This cover closes the front of an air cylinder, guides its rod and stops its piston. Zero is the face that bears on the retaining ring; plus is toward the piston.

- Bore round it: a lead-in from Ø66, Ø65 from +1.5 to +5.7 mm, then a 20° cone to Ø64.2. The cover needs slight end play between ring and cone.
- Retaining ring: DIN 472, 65 × 2.5.
- Piston, Ø62.8, stops at +11.4 mm with up to 17.8 kN. Air enters from the side at +7 to +11 mm and must reach the whole piston face.
- Rod Ø20, in a pressed bush 23 × 10 mm, up to 0.25 mm over length.
- Rod seal: Ø26, 3.7 mm long, outboard of the bush, in a groove 4.15 mm wide.
- O-ring 62 × 1.5 against the Ø65 bore, ahead of the air inlet.
- Nothing beyond −7 mm.
- Proof pressure 1.5 MPa, −10 to 60 °C. Quantity: 20,000 a year.

Turning this from bar would make chips of about two thirds of it, so at 20,000 a year I die cast it in A380. Walls have 3° of draft, the rim's outside 1.5°. Rim, O-ring groove, bush seat and seal groove are then turned in one chucking, so they share an axis.

The piston's blow should not bend the 4 mm web. The stop is therefore a ring of 60.5 mm outside diameter, nearly in line with the retaining ring. Six notches, 2 mm deep, let air past it. Six ribs tie the hub to the rim.

The bush seat is 10.3 mm deep and the hub ends 0.3 mm short of the stop, so an over-length bush stays clear of the piston. A 2 mm shelf separates bush and seal. The seal sits in a Ø31 nose that reaches −6.7 mm.

The O-ring groove is Ø62.6, which squeezes the cord about 0.3 mm. The rim ends in a cone, 0.25 mm short of the bore's.

CAD program (CadQuery, mm):

```python
"""Collar. The face on the retaining ring lies on z = 0, the nose below it, the hub toward the piston."""

import math
import cadquery as cq

STROKE, STROKE_OVER = 10, 0.2  # 10 +1/0: the stops lie a little further apart, so that no tolerance shortens it
TRAVEL = STROKE + STROKE_OVER
BODY_L = 46
EDGE = 0.3  # edge break
RAMP_ANGLE = 20  # lead-in that a seal passes
SEAT_D = 65
SEAT_DEPTH = 12.7
RELIEF_D = 64.2
RING_AT = 4.5
REAR_WALL = 5
BORE_DEPTH = BODY_L - REAR_WALL
RING_T = 2.5
PISTON_L = 12.4
PISTON_OUT = BORE_DEPTH - PISTON_L - TRAVEL  # its front face, rod out
BUSH_D = 23
BUSH_L = 10
BUSH_SUNK = 0.3  # under the hub's face, so that a bush 0.25 over length stays in its seat
RSEAL_D = 26
RSEAL_GROOVE_W = 4.15
GASKET_CORD = 1.5
GASKET_GROOVE_D, GASKET_GROOVE_W, GASKET_AT = 62.6, 2, 2
COLLAR_AT = RING_AT + RING_T
COLLAR_PLAY, COLLAR_END_PLAY = 0.06, 0.25  # the end play lets the ring spring home at any tolerance
COLLAR_WEB, COLLAR_RIM_ID = 4, 53
STOP_D = 60.5  # the rim steps down into the bore and stops the piston, in line with the retaining ring
NOTCH_W, NOTCH_DEPTH = 6, 2  # let air past the stop
NOSE_D, NOSE_L, NOSE_LIP = 31, 6.7, 1.35  # houses the rod seal
NOSE_ROOT = 1.5  # stays as cast; the rest of the nose is turned true for chucking
HUB_D, HUB_BORE, HUB_GAP = 30, 20.4, 0.3  # houses the bush, clear of the piston
BUSH_SEAT_L = BUSH_L + BUSH_SUNK
COLLAR_RIBS, COLLAR_RIB_W, COLLAR_RIB_H, RIB_ROOT_R = 6, 2.5, 4, 0.8
DRAFT, CAST_R, CAST_STOCK, STEP_ROOT_R = 3, 1, 0.4, 0.5
SHOULDER_L = (SEAT_D - RELIEF_D) / 2 / math.tan(math.radians(RAMP_ANGLE))  # the ramp behind the seat, on which the rim's cone stops
COLLAR_RIM_L = SEAT_DEPTH + SHOULDER_L - COLLAR_AT - COLLAR_END_PLAY
STOP_L = PISTON_OUT - COLLAR_AT
HUB_L = STOP_L - HUB_GAP


def tan(degrees):
    return math.tan(math.radians(degrees))


def ramp(wide, narrow):
    """Length of a lead-in from one diameter to another."""
    return (wide - narrow) / 2 / tan(RAMP_ANGLE)


def collar_casting(stock):
    """The collar as it leaves the die, with that much stock on the faces that are turned, but half of it on the nose. The die parts at z = 0."""
    lean = tan(DRAFT)
    rim_end, stop_end, hub_end = COLLAR_RIM_L + stock, STOP_L + stock, HUB_L + stock
    rim, stop, bore, seat = SEAT_D / 2 + stock, STOP_D / 2 + stock, HUB_BORE / 2 - stock, BUSH_D / 2 - stock
    nose, floor = (NOSE_D + stock) / 2, HUB_L - BUSH_SEAT_L + stock
    half = (
        cq.Sketch()
        .polygon([(bore, -NOSE_L), (nose, -NOSE_L), (nose + NOSE_L * lean, 0),
                  (rim + rim_end * lean / 2, 0), (rim, rim_end), (stop + (stop_end - rim_end) * lean, rim_end), (stop, stop_end),
                  (COLLAR_RIM_ID / 2 + (stop_end - COLLAR_WEB) * lean, stop_end), (COLLAR_RIM_ID / 2, COLLAR_WEB),
                  (HUB_D / 2, COLLAR_WEB), (HUB_D / 2 - (hub_end - COLLAR_WEB) * lean, hub_end),
                  (seat, hub_end), (seat - (hub_end - floor) * lean, floor),
                  (bore, floor), (bore - NOSE_L * lean, 0), (bore, -NOSE_L)])
        .vertices(cq.selectors.BoxSelector((HUB_D / 2 - 0.01, -NOSE_L - 1, -1), (rim, COLLAR_WEB + 0.01, 1)))
        .fillet(CAST_R)
        .reset()
        .vertices(cq.selectors.BoxSelector((stop, rim_end - 0.01, -1), (rim - 0.01, rim_end + 0.01, 1)))
        .fillet(STEP_ROOT_R)
        .reset()
    )
    casting = cq.Workplane("XZ").placeSketch(half).revolve(360, (0, 0, 0), (0, 1, 0))

    ribs = (  # ribs from hub to rim
        cq.Workplane("XY", origin=(0, 0, COLLAR_WEB))
        .polarArray((HUB_D + COLLAR_RIM_ID) / 4, 0, 360, COLLAR_RIBS)
        .rect((COLLAR_RIM_ID - HUB_D) / 2 + 2 * CAST_R, COLLAR_RIB_W)
        .extrude(COLLAR_RIB_H, taper=DRAFT)
    )
    casting = (
        casting.union(ribs)
        .edges()
        .filter(lambda e: e.geomType() == "LINE" and abs(e.Center().z - COLLAR_WEB) < 0.01)
        .fillet(RIB_ROOT_R)
    )

    floor_z, flare = STOP_L - NOTCH_DEPTH, 2 * NOTCH_DEPTH * tan(RAMP_ANGLE)
    profile = (
        cq.Sketch()
        .polygon([(-NOTCH_W / 2, floor_z), (NOTCH_W / 2, floor_z), (NOTCH_W / 2 + flare, STOP_L + NOTCH_DEPTH),
                  (-NOTCH_W / 2 - flare, STOP_L + NOTCH_DEPTH), (-NOTCH_W / 2, floor_z)])
        .vertices("<Y")
        .fillet(CAST_R)
        .reset()
    )
    notch = (
        cq.Workplane("YZ", origin=(SEAT_D / 2, 0, 0))
        .placeSketch(profile)
        .extrude((COLLAR_RIM_ID - SEAT_D) / 2 - CAST_R)
    )
    for k in range(COLLAR_RIBS):  # notches in the stop, between the ribs
        casting = casting.cut(notch.rotate((0, 0, 0), (0, 0, 1), (k + 0.5) * 360 / COLLAR_RIBS))
    return casting


rim, nose, bore, seat = (SEAT_D - COLLAR_PLAY) / 2, NOSE_D / 2, HUB_BORE / 2, BUSH_D / 2
stop, inner, floor = STOP_D / 2, (COLLAR_RIM_ID + HUB_D) / 4, HUB_L - BUSH_SEAT_L
casting = collar_casting(CAST_STOCK)
turned = (  # all that is turned
    cq.Workplane("XZ")
    .polyline([(bore + EDGE, -NOSE_L), (nose, -NOSE_L), (nose, -NOSE_ROOT), (nose + NOSE_ROOT - EDGE, -EDGE),
               (rim - 2 * EDGE, -EDGE), (rim, EDGE), (rim, COLLAR_RIM_L - ramp(2 * rim, RELIEF_D)), (RELIEF_D / 2, COLLAR_RIM_L),
               (stop, COLLAR_RIM_L), (stop, STOP_L - EDGE),
               (stop - EDGE, STOP_L), (inner, STOP_L), (inner, HUB_L),
               (seat + EDGE, HUB_L), (seat, HUB_L - EDGE / tan(RAMP_ANGLE)), (seat, floor), (bore, floor),
               (bore, EDGE - NOSE_L)])
    .close()
    .revolve(360, (0, 0, 0), (0, 1, 0))
)
gasket_groove = (
    cq.Workplane("XY", origin=(0, 0, GASKET_AT))
    .circle(GASKET_GROOVE_D / 2 + GASKET_CORD)
    .circle(GASKET_GROOVE_D / 2)
    .extrude(GASKET_GROOVE_W)
)
rseal_groove = (
    cq.Workplane("XY", origin=(0, 0, NOSE_LIP - NOSE_L))
    .circle(RSEAL_D / 2)
    .extrude(RSEAL_GROOVE_W)
)
turned = turned.cut(gasket_groove).cut(rseal_groove)

result = casting.intersect(turned, clean=True)
```
